This is the wide board of a foosball table's left leg, seen from outside the table. It joins the cabinet to the floor.

Heights are from the floor; widths run from the leg's outer edge toward the table's middle.

- It lies flat against the inside of a 9 mm side panel, whose lower edge is at 522 mm. Two M6 bolts pass through at 531 mm, 21 and 51 mm in.
- Above it is the underside of the playing surface, at 545.8 mm by the outer edge and 544.8 mm at 67 mm in.
- A second board, 9 mm thick, is glued upright along the outer edge. It starts 4.5 mm behind this board's outer face.
- A soft cap fits the foot, which is 45 mm wide, 9 mm thick and ends 2 mm up. The cap's barb stands 0.8 mm into the inner face, from 8.3 to 10.5 mm up.
- Load: 180 N down, plus knocks along the table.
- 40,000 a year.

Knocks along the table try to swing the leg about its bolts, which are only 30 mm apart. I resist that in two ways. The bolt holes are 6.2 mm, close on M6. The top edge is cut to the slope of the playing surface and stops 0.05 mm under it, so the leg soon bears there when it tries to turn.

The board is 9 mm MDF. It tapers from 67 mm at the top, which leaves about 12 mm of board beyond the inner bolt hole, to the cap's 45 mm at the foot. At the bolts, 180 N spreads over two bearings of 6 x 9 mm, or 1.7 MPa.

A rebate, 9 mm wide and 4.5 mm deep, runs the full height of the inner face. It locates the second board and gives the glue two faces. Near the foot a groove 1 mm deep, from 8 to 11.2 mm up, takes the barb. The router cuts all of this from one side.

The model, in OpenSCAD:

```openscad
// Left leg board, flat with its inner face up; x is the height over the floor, y the width from the leg's outer edge.

$fn = 96;

HEIGHT = 612;
PANEL = 9;
FIELD_Z = 546;
FIELD_R = 20000;
FIELD_T = 3;
LEG_X = 332;
LEG_TOP_W = 67;
LEG_FOOT_W = 45;
REBATE = PANEL / 2;
LEG_BOLT_XS = [281, 311];
LEG_BOLT_Z = 531;
// close holes, and a top edge that butts under the field, keep a leg from racking
LEG_HOLE = 6.2;
SHOULDER_PLAY = 0.05;
CAP_WALL = 2;
CATCH_Z = 8;
CATCH_W = 3.175;
CATCH_DEPTH = 1;

hand = 1;
eps = 0.01;

function field_z(x) = FIELD_Z + FIELD_R - sqrt(FIELD_R * FIELD_R - x * x);

module leg_outline(hand) {
    top = [for (y = [0, LEG_TOP_W]) [field_z(LEG_X - y) - FIELD_T - SHOULDER_PLAY, hand * y]];
    polygon(concat([[CAP_WALL, 0]], top, [[CAP_WALL, hand * LEG_FOOT_W]]));
}

module leg_holes(hand) {
    for (x = LEG_BOLT_XS)
        translate([LEG_BOLT_Z, hand * (LEG_X - x)])
            circle(d = LEG_HOLE);
}

module rebate() {
    translate([0, -PANEL, PANEL - REBATE])
        cube([HEIGHT, 2 * PANEL, REBATE + eps]);
}

module catch() {
    translate([CATCH_Z, -LEG_TOP_W, PANEL - CATCH_DEPTH])
        cube([CATCH_W, 2 * LEG_TOP_W, CATCH_DEPTH + eps]);
}

module board() {
    difference() {
        linear_extrude(PANEL)
            difference() {
                leg_outline(hand);
                leg_holes(hand);
            }
        rebate();
        catch();
    }
}

board();
```
